We need a cover for the air inlet of a laboratory centrifuge's cooling unit. It sits on the outside of a flat, vertical steel wall, over an opening 240 mm wide and 230 mm high with 4 mm corners. Take the middle of the opening as datum. M4 threads are ready in the wall at ±130 mm across and ±100 mm up. The wall is flat for 50 mm beyond the opening at each side and for 15 mm above and below.

A condenser with thin fins stands 7 mm behind the wall's outer face. A fan behind it draws the air, so keep at least half of the opening free. Fingers must not reach the fins. Users take the cover off from outside to brush the condenser. It gets wiped with water and ethanol, and carries no load but a knock. 3,000 a year.

Air, fingers and easy removal decide this part. A flat sheet does it all: 1.5 mm DC01 steel, laser cut and powder coated, with no bends and no tool to pay for.

The plate is 276 x 244 mm. It overlaps the opening by 18 mm at each side, where the screws are, and by 7 mm above and below. Four 5 mm holes give the M4 screws 1 mm of play to take up errors between the wall's threads.

The slots are 4 mm wide and 52 mm long. They stand in 36 columns at 6.5 mm and four rows at 58 mm, which leaves 2.5 mm bars tied by 6 mm bridges. Each slot opens 205 mm², so 144 of them give 29,500 mm², or 53% of the opening before paint and 51% under a coat of 0.08 mm. The slot field is 231.5 x 226 mm and so lies wholly inside the opening.

Fingertips set the slots' width. ISO 13857 asks for 10 mm behind a 6 mm slot, and the fins stand 8.5 mm behind the plate's outer face, 1.5 mm too near. Behind a 4 mm slot, 2 mm is enough.

CAD program (CadQuery, mm):

```python
"""Grille. The middle of the opening, on the wall's outer face, lies at (463, -113, 160); x points out of the wall, y runs across and z up."""

import cadquery as cq

RIGHT = 463
THIN = 1.5
VENT_W = 4  # keeps fingertips off the fins
VENT_L = 52
VENT_PITCH = 6.5
CONDENSER_FAN = (372, -113, 160)
WINDOW = (120, 115)
GRILLE_RIM = (18, 7)
GRILLE_SCREWS = [(y, z) for y in (-WINDOW[0] - 10, WINDOW[0] + 10) for z in (-100, 100)]


def side(x):
    """The side plane at x, centred on the condenser fan."""
    return cq.Workplane("YZ", origin=(x, *CONDENSER_FAN[1:]))


vents = (
    side(RIGHT)
    .rarray(VENT_PITCH, VENT_L + 6, 36, 4)
    .slot2D(VENT_L, VENT_W, 90)
    .extrude(THIN)
)
screws = side(RIGHT).pushPoints(GRILLE_SCREWS).circle(5 / 2).extrude(THIN)

grille = (
    side(RIGHT)
    .rect(2 * (WINDOW[0] + GRILLE_RIM[0]), 2 * (WINDOW[1] + GRILLE_RIM[1]))
    .extrude(THIN)
    .edges("|X")
    .fillet(4)
    .cut(vents)
    .cut(screws)
)

result = grille
```
